The drives on a router's travelling head need a lid against wood dust, and this part forms its front, roof and back between two flat side sheets 210 mm apart, which are welded to it. Take the front face and top edge of the head's upright plate as datums. Pulleys stand 65 mm above that edge. A bearing plate reaches 58 mm forward, and a slide moves up and down with its back 64 mm forward. Behind, a shelf ends at 362 mm, with its underside 191 mm below the edge; a motor on it rises to 12 mm above the edge and reaches back to 306 mm. The hood lifts off upward for service and bears only its own weight and a leaning hand. One goes on each of 120 machines a year.

One strip of sheet can run over the whole head, so there is no seam on top for dust to fall through. It is 1.52 mm DC01, laser-cut 210 mm wide and bent three times at an inside radius of 4 mm. After welding to the sides it is powder-coated.

The front comes down 60 mm ahead of the plate. That clears the bearing plate by 0.5 mm inside and the moving slide by 4 mm outside, so there is little choice. It ends level with the plate's top edge.

The roof lies 97 mm above that edge, about 30 mm over the pulleys. Towards the rear it slopes down by 77 mm over 100 mm, because the motor there is lower. The back stands 367 mm behind the datum and reaches 27 mm below the shelf's underside, so the shelf's end is covered.

The model, in CadQuery:

```python
"""Hood top. y points to the rear, z up; y = 0 lies 67 mm behind the upright plate's front face, z = 0 lies 378 mm below its top edge."""

import cadquery as cq

SHEET = 1.52
HEAD_W = 210
HEAD_HIGH = 378
HOOD_TOP, HOOD_FRONT, HOOD_REAR, HOOD_LOW, HOOD_CHAMFER = 475, -127, 300, 160, (100, 77)
BEND = 4  # inner bend radius


def hood_outline():
    """The side view of the hood, drawn in y and z."""
    return (
        cq.Workplane("YZ")
        .polyline([
            (HOOD_REAR, HOOD_LOW),
            (HOOD_REAR, HOOD_TOP - HOOD_CHAMFER[1]),
            (HOOD_REAR - HOOD_CHAMFER[0], HOOD_TOP),
            (HOOD_FRONT, HOOD_TOP),
            (HOOD_FRONT, HOOD_LOW),
        ])
        .close()
    )


outside = (
    hood_outline()
    .extrude(HEAD_W / 2, both=True)
    .edges("|X").edges("not <Z")
    .fillet(BEND + SHEET)
)
inside = (
    hood_outline()
    .offset2D(-SHEET)
    .extrude(HEAD_W / 2, both=True)
    .edges("|X").edges("not <Z")
    .fillet(BEND)
)

# open below, with the front flange ending at HEAD_HIGH
opening = cq.Workplane("XY", origin=(-HEAD_W / 2, HOOD_FRONT, HOOD_LOW)).box(
    HEAD_W, HOOD_REAR - SHEET - HOOD_FRONT, HEAD_HIGH - HOOD_LOW, centered=False
)

result = outside.cut(inside).cut(opening)
```
